Three joints in a robot's neck are driven from one side and need a plain pivot on the other. Each pivot is fixed in an aluminium plate at least 10 mm thick with a 10.00 mm reamed hole, whose mouth is opened to 10.8 mm. It carries a ball bearing 8 x 16 x 5 mm, with an inner ring of 10.6 mm outside diameter and shields that lie 0.3 mm below its faces; the bearing must run 1 mm clear of the plate. The bearing's own housing is as little as 6 mm thick, and nothing may stand out beyond it. When the joint hits its end stop, the pivot takes up to 700 N across its axis. Three joints, so three pieces a year.

The worst load acts at the bearing's middle, 2.5 mm from the shoulder. In an 8 mm journal that gives 700 x 2.5 / 50.3 = 35 MPa, which stainless steel 303 carries easily; it also turns well and needs no coating.

The shank is 10.03 mm, a firm press in the 10.00 mm hole, and reaches 10 mm into the plate. A collar 1 mm thick sets the bearing's distance without measuring. At 11.5 mm diameter it is wide enough to land on the plate outside the 10.8 mm mouth, and it supports the whole inner ring. Its rim reaches 0.45 mm past that ring, over the shield, and clears it by 0.3 mm.

The journal is 6 mm long: it carries the full 5 mm bearing with its chamfer beyond, and ends flush with the thinnest housing. All diameters lie on one axis, so the pivot is turned from bar.

The part in build123d (millimetres):

```python
"""Neck pivot. Pressed in as far as its collar, which sets the bearing's place."""

from build123d import *

PIVOT_D, PIVOT_LENGTH, PIVOT_COLLAR = 10, 11, (11.5, 1)
TIGHT = 0.03
BEARINGS = {682: (2, 5, 1.5, 2.9), 683: (3, 7, 3, 4.3), 684: (4, 9, 4, 5.6), 686: (6, 13, 5, 8.2), 688: (8, 16, 5, 10.6), 6002: (15, 32, 9, 20.4), 6801: (12, 21, 5, 14.6), 6808: (40, 52, 7, 44)}  # bore, outside, width, inner ring
ADD = Mode.ADD


def outline(*corners):
    """A polygon; a third number rounds that corner."""
    with BuildSketch() as sketch:
        Polygon(*[c[:2] for c in (corners if sum(a[0] * b[1] - b[0] * a[1] for a, b in zip(corners, corners[1:] + corners[:1])) > 0 else corners[::-1])], align=None)
        for u, v, radius in (c for c in corners if len(c) == 3):
            fillet(sketch.vertices().sort_by_distance((u, v, 0))[0], radius)
    return sketch.sketch


def half_section(corners):
    """Corners (radius, z) of a turned piece; a third number chamfers that corner."""
    points = []
    for before, corner, after in zip(corners[-1:] + corners[:-1], corners, corners[1:] + corners[:1]):
        here = Vector(*corner[:2])
        points += [here + (Vector(*near[:2]) - here).normalized() * corner[2] for near in (before, after)] if len(corner) == 3 else [here]
    return Plane.XZ * outline(*[(p.X, p.Y) for p in points])


def turned(*corners, place=Location(), mode=ADD):
    revolve(place * half_section(corners), Axis(place), mode=mode)


r, journal, (collar_d, collar_t) = (PIVOT_D + TIGHT) / 2, BEARINGS[688][0] / 2, PIVOT_COLLAR
with BuildPart() as pivot:
    turned((0, -PIVOT_LENGTH), (r, -PIVOT_LENGTH, 0.5), (r, -collar_t), (collar_d / 2, -collar_t), (collar_d / 2, 0), (journal, 0), (journal, 6, 0.4), (0, 6))

result = pivot.part
```
